At the top of a robot's wrist, a levelling rod pulls on a bearing between two uprights. This part carries that bearing. Positions are from the wrist's middle plane.

- Bearing: 608, 8 mm bore, from -4 to 3.
- Two sleeves of 8 mm bore fill the rest, from -24 to -4 and from 3 to 24. They sit in the uprights.
- A cap at each end, at ±24, is held by an M5 screw that reaches 9 mm past the cap. The caps must clamp sleeves and bearing tight.
- Pull at the bearing: 120 N steady, 200 N in a hard stop.
- It must push in by hand through sleeves and bearing.
- Indoors, dry. One per robot, 200 a year.

Sleeves and bearing set the diameter at 8 mm. I grind it to 7.99 mm, so it pushes through by hand and still leaves the bearing almost no play.

The length is 47.4 mm, which is 0.3 mm short of the stack at each end. Without that the caps would sit on the shaft and leave the sleeves loose.

Each end has an M5 thread 11 mm deep. The drill stops within 15 mm of the end, so the middle, where the bearing sits, is solid. Taken as a bar on 48 mm supports, 200 N gives 2.4 N·m and 48 MPa there. Turned 303 stainless is ample for that and needs no coating that would upset the fit.

CAD program (FreeCAD, mm):

```python
"""Rod shaft. z runs along it from one end, which lies at -23.7 from the wrist's middle plane."""

import math
import FreeCAD as App
import Part
from FreeCAD import Vector

PITCH = {5: 0.8}
LEAD_IN = 0.3
DRILL_POINT = 118
SLIP = 0.02  # half of this is taken off the shaft, so that it is pushed home by hand
UP = Vector(0, 0, 1)
DOWN = Vector(0, 0, -1)

B608_BORE = 8
BRACKET_HALF = 24
SHAFT_SHORT = 0.3


def shaft(d, half):
    """A plain shaft with a lead-in at each end."""
    body = Part.makeCylinder((d - SLIP / 2) / 2, 2 * (half - SHAFT_SHORT))
    rims = [e for e in body.Edges if isinstance(e.Curve, Part.Circle)]
    return body.makeChamfer(LEAD_IN, rims)


def tapped(d, at, out, depth):
    """The cutter for a blind tapped hole, with out pointing out of it."""
    first = round(d - PITCH[d], 1) / 2  # tap drill
    floor = depth + 3 * PITCH[d]  # how deep the drill goes at full diameter
    point = first / math.tan(math.radians(DRILL_POINT / 2))
    way = out * -1
    thread = Part.makeCylinder(d / 2, depth, at, way)
    pilot = Part.makeCylinder(first, floor - depth, at + way * depth, way)
    tip = Part.makeCone(first, 0, point, at + way * floor, way)
    return thread.multiFuse([pilot, tip]).removeSplitter()


length = 2 * (BRACKET_HALF - SHAFT_SHORT)
rod_shaft = shaft(B608_BORE, BRACKET_HALF)
for at, out in ((Vector(0, 0, 0), DOWN), (Vector(0, 0, length), UP)):
    rod_shaft = rod_shaft.cut(tapped(5, at, out, 11))

result = rod_shaft.removeSplitter()
Part.show(result)
```
